A polished 15.96 mm rod slides 52 mm in and out of a strut and needs a bearing at the strut's mouth, with under 0.1 mm of play and no lubrication by the user. The aluminium tube has a shoulder; call it zero. Below it the bore is 21.5 mm, with a slot in its wall that holds a circuit board and must be closed off at the shoulder. Above it the bore is 27.2 mm up to the mouth at 12 mm, with a groove 27.9 mm across from 6.2 to 8.2 mm. The bearing may reach 5 mm below the shoulder. Side loads are a few newtons, at room temperature. It must not walk out with the rod. Yearly need: 900.

Acetal slides dry on a polished rod, and at this number I turn it.

The bush is 12 mm long, from 4 mm below the shoulder to 8 mm above. Its lower part is 21.3 mm across and drops into the small bore. The step to 27.28 mm lands on the shoulder and shuts the board's slot. That diameter is a 0.08 mm press in the tube.

Pressing closes the bore by about 0.07 mm, so I turn it to 16.10 mm. About 16.03 mm remains, which leaves the rod 0.07 mm of play with no sizing afterwards.

A press fit in plastic relaxes, so it also snaps in. A barb 27.8 mm across at the top end springs into the groove. To let it pass the 27.2 mm mouth, a ring-shaped groove 3.5 mm deep leaves it on a skirt 1 mm thick, and the skirt bends without squeezing the bore.

The model, in CadQuery:

```python
"""Guide bush. It shuts the switch board's slot, and the barb on its skirt snaps into the tube. The tube's shoulder is at z = 204 here, with the mouth above it."""

import math
import cadquery as cq

EDGE = 0.3
LEAD_IN = 0.5
MOUTH_D = 27.2
TUBE_BORE = 21.5
BUSH_Z, BUSH_SEAT_Z, SKIRT_Z, BUSH_TOP, SKIRT_T, SKIRT_GROOVE_W = 200, 204, 208.5, 212, 1, 2.5
BARB_D = 27.8
BARB_L = 1.5
BUSH_PRESS, BUSH_BORE = 0.08, 16.1  # as turned; the press closes the bore by 0.07, which leaves the rod 0.07 of play


def chamfered(corners):
    """Corners (diameter, z) or (diameter, z, chamfer) of a turned outline, as points (diameter, z)."""
    points = []
    for k, (d, z, *size) in enumerate(corners):
        if not size:
            points.append((d, z))
            continue
        for other in (corners[k - 1], corners[(k + 1) % len(corners)]):
            share = size[0] / math.hypot((other[0] - d) / 2, other[1] - z)
            points.append((d + (other[0] - d) * share, z + (other[1] - z) * share))
    return points


def half_section(*corners):
    return cq.Workplane("XZ").polyline([(d / 2, z) for d, z in chamfered(corners)]).close()


BUSH_D = MOUTH_D + BUSH_PRESS
BUSH_NOSE_D = TUBE_BORE - 0.2
BUSH_OUTSIDE = [(BUSH_NOSE_D, BUSH_Z, LEAD_IN), (BUSH_NOSE_D, BUSH_SEAT_Z), (BUSH_D, BUSH_SEAT_Z, 0.2), (BUSH_D, BUSH_TOP - BARB_L), (BARB_D, BUSH_TOP - EDGE), (BARB_D, BUSH_TOP)]
SKIRT_R = BUSH_D / 2 - SKIRT_T

bush = half_section((BUSH_BORE, BUSH_Z, LEAD_IN), *BUSH_OUTSIDE, (BUSH_BORE, BUSH_TOP)).revolve(360, (0, 0, 0), (0, 1, 0))
skirt_groove = (
    cq.Workplane("XY")
    .workplane(offset=SKIRT_Z)
    .circle(SKIRT_R)
    .circle(SKIRT_R - SKIRT_GROOVE_W)
    .extrude(BUSH_TOP - SKIRT_Z)
)

result = bush.cut(skirt_groove)
```
